A robot's tool plate bolts to its output flange and has to return to the same centre each time it is taken off.

Heights from the flange's face:
- Flange: a recess of 80 mm, 14 deep.
- Plate: 15 thick, lying flat on the flange, with a 66 mm bore that widens to 96 mm at height 13.5.
- A separate dowel sets the angle, and six screws carry the load.

The part must centre plate on flange within 0.1 mm and must never hold the two faces apart. It may not rise above 13.5, where tools begin. It stays put without fixings of its own, comes out by hand, and sees splashed coolant. 120 a year.

Both bores are round and share an axis, so a stepped disc turned in one clamping centres one on the other. The diameters are 79.96 and 65.96 mm. With 0.04 mm of play at each, the plate can shift 0.04 mm off centre at most.

The wide step stands on the recess's floor and ends 0.1 mm below the flange's face. Its top therefore never touches the plate. The same step is wider than the plate's bore, so the bolted plate traps the plug and no screw is needed.

The upper step rises 11 mm into the plate, 2.5 below the limit. A 1 mm chamfer at each end helps it find its bore.

The foot of the upper step has an undercut 2 mm wide and 0.5 mm deep. In a plain corner a usual 0.4 mm turning insert leaves a radius, and the plate's bore has no chamfer at its lower edge. That edge would ride on the radius and hold the plate nearly 0.2 mm off the flange. At the bottom of the undercut, even a 0.4 mm radius ends 0.1 mm short of the plate's edge.

It is solid C45, about 0.85 kg. A ring would be lighter but would need boring. Zinc plating keeps coolant from rusting it in.

CAD program (CadQuery, mm):

```python
"""Centring plug."""

import cadquery as cq

LEAD_IN = 1
PILOT_PLAY = 0.04
END_PLAY = 0.1
FLANGE_RECESS = (80, 14)
TOOL_BORE = 66
CENTRING_HEIGHT = 11  # of the plug that centres the plate on the flange's recess
CENTRING_UNDERCUT = (2, 0.5)  # wide, deep; keeps the turning tool's radius clear of the plate's edge

CENTRING_R = ((TOOL_BORE - PILOT_PLAY) / 2, (FLANGE_RECESS[0] - PILOT_PLAY) / 2)
CENTRING_SECTION = [(0, CENTRING_HEIGHT), (CENTRING_R[0] - LEAD_IN, CENTRING_HEIGHT), (CENTRING_R[0], CENTRING_HEIGHT - LEAD_IN), (CENTRING_R[0], CENTRING_UNDERCUT[0] - END_PLAY),
                    (CENTRING_R[0] - CENTRING_UNDERCUT[1], CENTRING_UNDERCUT[0] - END_PLAY), (CENTRING_R[0] - CENTRING_UNDERCUT[1], -END_PLAY), (CENTRING_R[1], -END_PLAY),
                    (CENTRING_R[1], LEAD_IN - FLANGE_RECESS[1]), (CENTRING_R[1] - LEAD_IN, -FLANGE_RECESS[1]), (0, -FLANGE_RECESS[1])]


def make_centring_plug():
    return cq.Workplane("XZ").polyline(CENTRING_SECTION).close().revolve(360, (0, 0, 0), (0, 1, 0))


result = make_centring_plug()
```
